- Closes a gearbox where the belt-driven input shaft comes out, holds the shaft's oil seal and limits the bearing's end movement.
- Datum: the cover's seating face, on the shaft's axis; outward is plus.
- The case has a 52 mm bore. In it, the outer face of a 6205 bearing lies at -3.0 and needs 0.4 mm of end play. Only its outer ring, from 45 mm diameter outward, may be touched.
- Three M8 holes are tapped in the case on a 68 mm circle. The pad round them is about 89 across. Its face lies at -0.5, as a card gasket 0.5 thick goes between it and the cover.
- A sleeve 32 across turns with the shaft, from -3 to +16, at up to 2,400 rpm.
- The seal is 32 x 42 x 7. The pulley's face starts at +16.
- Oil inside, mud outside; 300 a year.

Everything here is round and must share one axis, so I turn it from cast iron bar; 300 a year need no pattern for a piece this small.

A spigot of 51.95 centres the cover in the 52 bore, so the seal runs true on its sleeve. It reaches to -2.6, which leaves the 0.4 mm of play, and is hollowed to 45 so that it can meet only the outer ring.

The flange is 86 across and 8 thick, with three 9 mm holes. The seal needs 7 mm of depth and a shoulder behind it. I give it a 42 mm seat from 5 to 12, in a boss 50 across, which leaves a 4 mm wall and room for the bolt heads. The boss ends 4 mm from the pulley. Behind the seal the bore is 36, so the turning sleeve has 2 mm of clearance all round.

CAD program (CadQuery, mm):

```python
"""Seal cover."""

import cadquery as cq

B6205 = (25, 52, 15, 33.6)
END_FLOAT = 0.4  # beside the slip-fitted ring of each bearing of a pair, so that no nut or cover loads the balls
INPUT_SEAL = (32, 42, 7)
STACK = 78
JOURNAL_END = STACK + B6205[2]
COVER_FACE = 96
SPIGOT = JOURNAL_END + END_FLOAT - COVER_FACE
COVER_D, COVER_PCD, COVER_PLATE = 86, 68, 8
# The half section as (diameter, z), with its chamfers drawn in
SEAL_COVER = [
    (36, 5), (36, -1), (45, -1), (45, SPIGOT),
    (51.95 - 1, SPIGOT), (51.95, SPIGOT + 0.5), (51.95, 0),
    (COVER_D - 1, 0), (COVER_D, 0.5),
    (COVER_D, COVER_PLATE - 1), (COVER_D - 2, COVER_PLATE),
    (50, COVER_PLATE), (50, 12 - 0.5), (50 - 1, 12),
    (INPUT_SEAL[1] + 1, 12), (INPUT_SEAL[1], 12 - 0.5), (INPUT_SEAL[1], 5),
]

result = (
    cq.Workplane("XZ")
    .polyline([(diameter / 2, z) for diameter, z in SEAL_COVER])
    .close()
    .revolve(360, (0, 0, 0), (0, 1, 0))
    .copyWorkplane(cq.Workplane("XY", origin=(0, 0, COVER_PLATE)))
    .polarArray(COVER_PCD / 2, 0, 360, 3)
    .hole(9)
)
```
